We need one pin for two jobs in a drone's folding arm joint: the hinge itself, and the axle of the latch roller. With four arms that makes eight an aircraft and 800 a year.

The pin goes in from above through two ears of the arm. They are 80 mm high overall, with 12 mm bores and a gap of 56.2 mm between them. In the gap it carries either lined bushes or a bronze roller, both of 12 mm bore. At the hinge, a friction ring grips it with 7 N m, and the pin must not turn in the ears. A cross hole of 3 mm in the upper ear, 6 mm below its top face, is there for locking it.

The rotor bends the joint with 337 N m, which the two pins share through the ears. The joint is often wet. A workshop must be able to take the pin out.

The ears' middles are 68 mm apart, so 337 N m makes 4.95 kN, or 2.5 kN a pin. On the full section that is 22 MPa in shear. Bending asks more: the bushes' middles lie 12 mm inside the ears', which makes 30 N m and 180 MPa, against a yield point of about 750 MPa. Strength is easy; wear and a close fit matter more. I turn the pin from quenched and tempered 42CrMo4 and plate it against rust.

The shank is 11.96 mm, so it slides into the 12 mm bores by hand. Only the hinge's friction ring resists: 7 N m at a radius of 6 mm is 1.2 kN along the pin too, so there a press or a screw clamp pushes it in, and out again once circlip and spring pin are off. A 17 mm head, 3 mm thick, rests on the upper ear. At the other end a groove of 11.5 mm takes a standard circlip. It starts 80.2 mm below the head, which leaves 0.2 mm over the ears, and comes off with pliers.

A 3 mm hole goes through the pin 6 mm below the head, in line with the ear's. A spring pin through both takes the friction ring's 7 N m. The hole lies inside the ear, away from the plane where the pin is sheared. A 1 mm chamfer leads the tip through the bushes.

The part in build123d (millimetres):

```python
"""Hinge pin."""

from build123d import *

HINGE_H = 80
PIN_D = 12
PIVOT_D = 8
LOCK_PIN = (3, 20)
LOCK_PIN_Z = -6
DOWN = (Align.CENTER, Align.CENTER, Align.MAX)
X = Vector(1, 0, 0)


def at(point, way):
    """A place whose z points along way."""
    return Plane(origin=point, z_dir=way).location


def outline(points):
    """A face through corners (x, y) or (x, y, radius)."""
    face = Face(Wire.make_polygon([p[:2] for p in points]))
    for x, y, *radius in points:
        if radius:
            face = face.fillet_2d(radius[0], [face.vertices().sort_by_distance((x, y, 0))[0]])
    return face if face.normal_at().Z > 0 else -face


def turn(profile, mode=Mode.ADD):
    """Revolves corners (diameter, z) about z."""
    revolve(Plane.XZ * outline([(d / 2, *rest) for d, *rest in profile]), Axis.Z, mode=mode)


def drill(places, d, depth):
    with Locations(*places):
        Cylinder(d / 2, depth, align=DOWN, mode=Mode.SUBTRACT)


def pin_sizes(d):
    """Head diameter, and the diameter and width of the groove for a DIN 471 circlip."""
    return {PIN_D: (17, 11.5, 1.1), PIVOT_D: (12, 7.6, 0.9)}[d]


PIN_HEAD, PIN_GRIP, PIN_L, PIN_PLAY = 3, HINGE_H + 0.2, HINGE_H + 4.5, 0.04
PIN_CROSS = at((PIN_D / 2, 0, LOCK_PIN_Z), X)
d = PIN_D

head, groove, width = pin_sizes(d)
shank = d - PIN_PLAY
with BuildPart() as pin:
    turn([(0, PIN_HEAD), (head - 2, PIN_HEAD), (head, PIN_HEAD - 1), (head, 0), (shank, 0), (shank, -PIN_GRIP), (groove, -PIN_GRIP), (groove, -PIN_GRIP - width),
          (shank, -PIN_GRIP - width), (shank, 1 - PIN_L), (shank - 2, -PIN_L), (0, -PIN_L)])
    if d == PIN_D:
        drill([PIN_CROSS], LOCK_PIN[0], d)

result = pin.part
```
